- Holds a washable cloth pad and presses it on the glass; the owner snaps it on and off a turning disc by hand, without looking.
- Datum: lower face of the disc's rim; heights upward.
- Disc: rim bore R50.1, 5 mm high, with a free top edge to hook on. Six spokes cross the bore at 60° steps: next to the rim they are 2.2 mm wide with pointed undersides at the datum, from R47.6 inward 3 mm wide and down to -3.5 mm.
- Above the bore there is free height up to 8.3 mm.
- Cloth: 5 mm thick, inner face at -6.5 mm; its pocket is R68.8 and stretches a little. A hem with elastic closes over the top at about R62.
- Air is sucked up through the cloth: 3,800 Pa, 54 N on the glass, 1.3 N m of drag, 1.9 N m at peak.
- Wet, with cleaner. 100,000 a year, plus any spares.

Snapping on and off for years calls for a plastic that bends without cracking and ignores cleaner, so I mould it in polypropylene.

A 2 mm flange reaches to R70.3, which stretches the cloth's pocket by 1.5 mm and keeps it taut. Two rims under it, at R64 and at the edge, press the cloth shut against the glass, so the suction has a border. Between them and further in, 24 ribs hold the cloth off the flange and leave ways for air.

A collar 1.7 mm thick enters the disc. Six gaps, 2.8 mm wide, take the spokes and carry the drag. The collar's top slopes down to each gap, so a ring fitted blind turns into place from most positions. Within 8° of a catch's middle, about a quarter of all positions, the spokes rest on the catches or the flat top beside them, and the owner has to twist the ring a little first.

Between the gaps are six sprung catches, 7 mm wide at the root and 1.3 mm thick. Their 0.7 mm barbs have 55° faces that let go under a firm pull. Windows in the flange let the mould form the barbs without slides.

CAD program (build123d, mm):

```python
"""Pad ring. z = 0 is the cloth's face on the glass; the brief's datum, the lower face of the disc's rim, lies at z = 11.5."""

import math
from build123d import *

WALL = 2
BASE_Z = 20
DRAFT = 0.6
RIB_T = 1.2
SHUT_OFF_LEAN = 4                               # where a mould's halves shut on each other
PAD_R = 73.8
PAD_T = 5
PAD_STRETCH = 1.5
POCKET_R = PAD_R - PAD_T
RING_R, RING_TOP, RING_RIBS, TOOTH_R = POCKET_R + PAD_STRETCH, 11.5, 24, 44
INNER_RIM_R = 64
COLLAR_R = 49.9
COLLAR_T = 1.7
COLLAR_Z = (13.6, 18.2)
LAND_Z = 16.5
SPOKES = 6
SPOKE_T = 1.8
CATCH_W, CATCH_T, CATCH_SLIT, BARB, BARB_ANGLE = 7, 1.3, 1.2, 0.7, 55


def tan(angle):
    return math.tan(math.radians(angle))


def sin(angle):
    return math.sin(math.radians(angle))


def half_section(points, blends=()):
    """A section in r, z; blends: (radius, corners)."""
    with BuildSketch(Plane.XZ) as section:
        Polygon(*points, align=None)
        for radius, corners in blends:
            fillet([v for v in section.vertices() if any(math.dist((v.X, v.Y), p) < 1e-6 for p in corners)], radius)
    return section.sketch


def turned(points, blends=()):
    with BuildPart() as part:
        revolve(half_section(points, blends), Axis.Z)
    return part.part


def band(inner, outer, root, tip):
    """A round wall, drafted on both faces."""
    lean = abs(tip - root) * tan(DRAFT)
    return turned([(inner - lean, root), (outer + lean, root), (outer, tip), (inner, tip)])


def block(xs, ys, root, tip, draft=DRAFT):
    """A drafted block between xs and ys at its tip."""
    lean = abs(tip - root) * tan(draft)
    with BuildPart() as part:
        with BuildSketch():
            Rectangle(abs(xs[1] - xs[0]) + 2 * lean, abs(ys[1] - ys[0]) + 2 * lean)
        extrude(amount=abs(tip - root), taper=draft)
    return part.part.moved(Pos(sum(xs) / 2, sum(ys) / 2, root) * Rot(180 * (tip < root), 0, 0))


def rib(a, b, root, tip, thickness=RIB_T):
    heading = math.degrees(math.atan2(b[1] - a[1], b[0] - a[0]))
    return block((0, math.dist(a, b)), (-thickness / 2, thickness / 2), root, tip).moved(Pos(*a) * Rot(0, 0, heading))


def catch_zone(low):
    """A strip along +x through the collar, as wide as a catch, which narrows from its root to its tip."""
    half = CATCH_W / 2 - (BASE_Z - RING_TOP) * tan(SHUT_OFF_LEAN)
    return block((COLLAR_R - 4, COLLAR_R + 4), (-half, half), low, BASE_Z, SHUT_OFF_LEAN)


def barb_ramp():
    """The face of a barb that draws the ring against the disc's rim, and lets go under a pull of about 110 N, or 30 N at the edge."""
    foot = LAND_Z - 0.04 - 0.2 / tan(BARB_ANGLE)
    return [(COLLAR_R, foot), (COLLAR_R + BARB, foot + BARB / tan(BARB_ANGLE))]


def catch_windows():
    """The holes in the flange through which the barbs are moulded, leaning on their three open sides; the disc's rim covers them."""
    low, (foot, tip) = RING_TOP - WALL - 1, barb_ramp()
    edge = tip[0] + 0.3
    with BuildPart() as windows:
        with PolarLocations(0, SPOKES, 180 / SPOKES):
            add(catch_zone(low))
        add(turned([(COLLAR_R - 0.09, low), (edge + (tip[1] - low) * tan(SHUT_OFF_LEAN), low), (edge, tip[1]), tip, foot]), mode=Mode.INTERSECT)
    return windows.part


under, inner, hook = RING_TOP - WALL, COLLAR_R - COLLAR_T, barb_ramp()[1][1]
section = [(inner - 0.05, under), (RING_R - 2.2, under), (RING_R - 2.1, PAD_T), (RING_R - 0.05, PAD_T), (RING_R, under), (RING_R - 0.02, RING_TOP),
           (COLLAR_R, RING_TOP), (COLLAR_R - 0.07, COLLAR_Z[1] - 0.6), (COLLAR_R - 0.6, COLLAR_Z[1]), (inner + 0.05, COLLAR_Z[1])]
with BuildPart() as catches:
    back = COLLAR_R - CATCH_T
    add(turned([(back - 0.05, RING_TOP), (COLLAR_R, RING_TOP), *barb_ramp(), (COLLAR_R + BARB, hook + 0.3),
                (COLLAR_R - 0.2, hook + 1.8), (back + 0.05, hook + 1.8)]))
    add(catch_zone(RING_TOP), mode=Mode.INTERSECT)
# the collar's top falls to the gaps from 8 degrees beside each catch's middle, so that a ring fitted blind on a slope turns into its seat
with BuildPart() as slopes:
    gap, crest = SPOKE_T / 2 + 0.5, COLLAR_R * sin(180 / SPOKES - 8)
    with BuildSketch(Plane.YZ.offset(TOOTH_R - 2)):
        Polygon((-gap, COLLAR_Z[0]), (gap, COLLAR_Z[0]), (crest, COLLAR_Z[1] + 0.1), (-crest, COLLAR_Z[1] + 0.1), align=None)
    extrude(amount=10)
with BuildPart() as ring:
    add(turned(section, [(1.5, [section[3], section[5]])]))
    # two rims press the cloth shut against the glass: the suction acts out to R67, between them
    add(band(INNER_RIM_R, INNER_RIM_R + RIB_T, under, PAD_T))
    # ribs keep the cloth open, and end inside as teeth
    with PolarLocations(0, RING_RIBS, 180 / RING_RIBS):
        add(rib((TOOTH_R, 0), (RING_R - 1.6, 0), under, PAD_T))
    # gaps in the collar take the disc's spokes, which drive the ring
    with PolarLocations(0, SPOKES):
        add(block((inner - 1, COLLAR_R + 1), (-gap, gap), BASE_Z, RING_TOP), mode=Mode.SUBTRACT)
        add(slopes.part, mode=Mode.SUBTRACT)
    with PolarLocations(0, SPOKES, 180 / SPOKES):
        add(block((inner - 1, COLLAR_R + 1), (-CATCH_W / 2 - CATCH_SLIT, CATCH_W / 2 + CATCH_SLIT), BASE_Z, RING_TOP), mode=Mode.SUBTRACT)
    with PolarLocations(0, SPOKES, 180 / SPOKES):
        add(catches.part)
    add(catch_windows(), mode=Mode.SUBTRACT)

result = ring.part
```
